A stem links the air piston of a vacuum valve to its closing plate and carries the closing springs. Positions are z in mm, valve shut.

- Plate: bears at z = −22; M6 thread 9 mm deep from there, drilled 11 mm.
- Spring seat: 14.1 mm bore; an 18 mm socket from z = −21.5 to −18 takes the push toward the plate, 593 N shut and 796 N open. A spring of 15 mm bore surrounds the stem up to z = 42.7.
- Guide: 10 mm bore, z = 27.5 to 51, with a rubber seal at z = 46. Its 14 mm end face must stop the stem after 13 mm.
- Piston: 6.2 mm bore with a rubber seal in it (at z = 56.5, 5.6 mm inside before the stem enters), held between M6 washers 1.6 mm thick. Washer faces at z = 51.9 and 61.1, then a 6 mm high M6 lock nut, 7 N m. Pull 2,200 N.
- Cover: top at z = 87.5, 5.5 mm hole; the stem shows when the valve is open.
- The stem must be held against the nut's torque.
- Dry air, 100 °C, 2 million cycles; 3,000 a year.

The tightest spot is the thread relief behind the piston, 4.7 mm across: 2,200 / 17.3 = 127 MPa, on top of the nut's preload. That and the sliding seal call for 17-4PH stainless, turned from aged bar, with the seal track ground.

A 17.5 mm collar, 4 mm thick, bears on the plate and takes the spring seat. Two flats 10 mm apart let a slotted fixture hold it while the nut is tightened.

Above the collar the stem is 14 mm thick, which clears the 15 mm spring. This part ends at z = 14.5 in a solid shoulder that meets the guide after 13 mm. From there it is 9.93 mm, 0.07 mm under the guide's bore, with an undercut where the grinding wheel runs out.

The piston sits on a 6.16 mm seat. A chamfer 1.2 mm long leads the guide's seal on. The piston's seal, 5.6 mm inside, drops into the thread relief on its way, and a square 6 mm edge where the relief ends could cut it. So the seat's end tapers from 6.16 mm at z = 57.9 to 5.4 mm at z = 59.1: the seal meets the taper 0.2 mm wider than its tip, and comes to rest on the full seat. At the lower end a plain pilot guides the stud into the plate.

The 4.5 mm tail ends at z = 86: 1.5 mm below the cover's top when shut, 11.5 mm above it when open.

The model, in OpenSCAD:

```openscad
// Stem.

$fn = 96;

M6 = 6;
EDGE = 0.3;  // edge break
LEAD_IN = 1.2;  // length of a chamfer that a seal or spring passes
SEAT = -25;
STROKE = 13;
PLATE_FLOOR = 3;
GUIDE_TIP = 27.5;
GUIDE_D = 14;
GUIDE_BORE = 10;
PISTON_AT = 52.5;
PISTON_T = 7;
PISTON_BORE = 6.2;
WASHER_T = 1.6;
SPOT_DEPTH = 1;
STEM_D = GUIDE_BORE - 0.07;
STEM_SEAT_D = PISTON_BORE - 0.04;
STEM_LEAD_D = 5.4;  // the seat's tip, small enough to enter the piston's seal
RELIEF_D = 4.7;  // behind both threads
RELIEF_W = 2;
UNDERCUT_D = 9.5;  // the grinding wheel runs out here
STUD_L = 7.5;
PILOT_L = 2.5;  // a plain pilot leads the stud into the plate
COLLAR_D = 17.5;  // carries the springs
COLLAR_T = 4;
COLLAR_FLATS = 10;  // a slotted fixture holds them against the nut's torque
COLLAR_FLATS_L = 2.5;
TAIL_D = 4.5;  // position indicator
TAIL_START = 71;
TAIL_END = 86;
TAIL_CONE = 1;
TIP_D = 3.5;
COLLAR_AT = SEAT + PLATE_FLOOR;
STOP_AT = GUIDE_TIP - STROKE;
SHOULDER_AT = PISTON_AT + SPOT_DEPTH - WASHER_T;
NUT_AT = PISTON_AT + PISTON_T + WASHER_T;
eps = 0.01;

// Half section of an outside groove down to diameter d.
module groove(d, start, width) {
    translate([d / 2, start])
        square([d / 2, width]);
}

module flats(across, start, length) {
    for (a = [0, 180])
        rotate([0, 0, a])
            translate([across / 2, -across, start - eps])
                cube([across, 2 * across, length + eps]);
}

STUD_START = COLLAR_AT - STUD_L;
STEM_START = STUD_START - PILOT_L;
THREAD_LEAD = (M6 - RELIEF_D) / 2;

// Half sections as [r, z] points, from the tail down to the stud.
STEM_STUD = [
    [COLLAR_D / 2, COLLAR_AT + EDGE],
    [COLLAR_D / 2 - EDGE, COLLAR_AT],
    [M6 / 2, COLLAR_AT],
    [M6 / 2, STUD_START],
    [RELIEF_D / 2, STUD_START - THREAD_LEAD],
    [RELIEF_D / 2, STEM_START + 1],
    [RELIEF_D / 2 - 1, STEM_START]
];
STEM_TAIL = [
    [TIP_D / 2, TAIL_END],
    [TAIL_D / 2, TAIL_END - TAIL_CONE],
    [TAIL_D / 2, TAIL_START],
    [M6 / 2, TAIL_START - 1],
    [M6 / 2, NUT_AT - RELIEF_W],
    [STEM_LEAD_D / 2, NUT_AT - RELIEF_W],
    [STEM_SEAT_D / 2, NUT_AT - RELIEF_W - LEAD_IN],
    [STEM_SEAT_D / 2, SHOULDER_AT],
    [STEM_D / 2 - EDGE, SHOULDER_AT],
    [STEM_D / 2, SHOULDER_AT - LEAD_IN]
];
STEM_STOP = [
    [GUIDE_D / 2 - EDGE, STOP_AT],
    [GUIDE_D / 2, STOP_AT - LEAD_IN],
    [GUIDE_D / 2, COLLAR_AT + COLLAR_T],
    [COLLAR_D / 2, COLLAR_AT + COLLAR_T]
];

module stem() {
    difference() {
        rotate_extrude()
            difference() {
                polygon(concat(
                    [[0, TAIL_END]],
                    STEM_TAIL,
                    [[STEM_D / 2, STOP_AT]],
                    STEM_STOP,
                    STEM_STUD,
                    [[0, STEM_START]]
                ));
                groove(RELIEF_D, COLLAR_AT - RELIEF_W, RELIEF_W);
                groove(UNDERCUT_D, STOP_AT, RELIEF_W);
                groove(RELIEF_D, NUT_AT - RELIEF_W, RELIEF_W);
            }
        flats(COLLAR_FLATS, COLLAR_AT, COLLAR_FLATS_L);
    }
}

stem();
```
